- Separates a live torch sensor from the robot's earthed mount, and carries the torch.
- Datum: the mount's lower face, on the flange axis; angles seen from the robot.
- Mount: four M5 threads on a 66 circle, from −15°. Sensor below: 56 diameter, four M5 on a 44 circle, from 0°. Neither set of screws may touch the other side.
- A live 30 mm stem passes through the centre.
- The mount's own M6 screws, on an 86 circle every 60° from 0°, are tightened from below, past this part.
- Two 6 mm water hoses pass side by side at 210°, from radius 30 outward. A 3 mm lead passes at radius 22, −45°.
- Up to 113 V. A knock of 40 N acts 330 mm below and 120 mm to one side.
- Damp, dust, spatter. 300 a year.

Each set of screws comes from the opposite side, so every head lies close to metal at the other potential. That sets the thickness: 4.5 mm under the head, a 3.5 mm low head and 4 mm of epoxy over it make 12 mm. Between neighbouring counterbores 3.6 mm of laminate remains.

Phenolic laminate insulates, stays stiff when warm and can be turned from rod. The knock acts at up to √(330² + 120²) = 350 mm and gives 40 × 0.35 = 14 N m. If one screw on the 44 mm circle took it all, it would pull with about 320 N, or 10 MPa under its head.

The disc is 80 mm across. Except at its cut-outs it stands 12 mm beyond the sensor, which lengthens the path for leakage over a dirty surface. Six 12 mm scallops let a key reach the mount's screws. A 15 mm notch, open at the edge, lets the hoses be laid in sideways, and a 5.5 mm hole takes the lead.

The model, in OpenSCAD:

```openscad
// Torch insulator. The origin is on the flange axis, 219 above the mount's lower face; z points up, toward the robot.

$fn = 96;
eps = 0.01;

CLEAR_M5 = 5.5;  // ISO 273 medium

FLANGE_CIRCLE = 86;
MOUNT_UNDER = -219;
SENSOR_TOP = -231;
MOUNT_SCALLOP_D = 12;
MOUNT_TAP_CIRCLE = 66;
HOSE_WAY = 210;
HOSE_SLOT = 15;
INSULATOR_NOTCH = [31.5, 44];  // centres of the slot's ends, from the axis
STEM_D = 30;
SENSOR_TAP_CIRCLE = 44;
SENSOR_LEAD_WAY = -45;
INSULATOR_D = 80;
INSULATOR_CHAMFER = 1;
INSULATOR_GRIP = 4.5;
POTTING_D = 9.5;  // each screw's head lies under 4 of epoxy

thick = MOUNT_UNDER - SENSOR_TOP;

module ring(d, count, start = 0) {
    for (k = [0 : count - 1])
        rotate([0, 0, start + 360 * k / count])
            translate([d / 2, 0, 0])
                children();
}

// A half section, turned about z.
module torch_insulator() {
    bore = (STEM_D + 0.2) / 2;
    r = INSULATOR_D / 2;
    rotate_extrude($fn = 192)
        polygon([
            [bore, SENSOR_TOP],
            [r - INSULATOR_CHAMFER, SENSOR_TOP],
            [r, SENSOR_TOP + INSULATOR_CHAMFER],
            [r, MOUNT_UNDER],
            [bore, MOUNT_UNDER]
        ]);
}

module through(d) {
    translate([0, 0, SENSOR_TOP - eps])
        cylinder(d = d, h = thick + 2 * eps);
}

// A screw hole up from z = 0, with its head's pocket open at the top.
module insulator_hole() {
    translate([0, 0, -eps])
        cylinder(d = CLEAR_M5, h = thick + 2 * eps);
    translate([0, 0, INSULATOR_GRIP])
        cylinder(d = POTTING_D, h = thick - INSULATOR_GRIP + eps);
}

difference() {
    torch_insulator();

    // hose notch
    rotate([0, 0, HOSE_WAY])
        hull()
            for (r = INSULATOR_NOTCH)
                translate([r, 0, 0])
                    through(HOSE_SLOT);

    // scallops for the flange screws
    ring(FLANGE_CIRCLE, 6)
        through(MOUNT_SCALLOP_D);

    // sensor lead hole
    ring(SENSOR_TAP_CIRCLE, 1, SENSOR_LEAD_WAY)
        through(CLEAR_M5);

    // screws up into the mount
    translate([0, 0, MOUNT_UNDER])
        ring(MOUNT_TAP_CIRCLE, 4, -15)
            mirror([0, 0, 1])
                insulator_hole();

    // screws down into the sensor
    translate([0, 0, SENSOR_TOP])
        ring(SENSOR_TAP_CIRCLE, 4)
            insulator_hole();
}
```
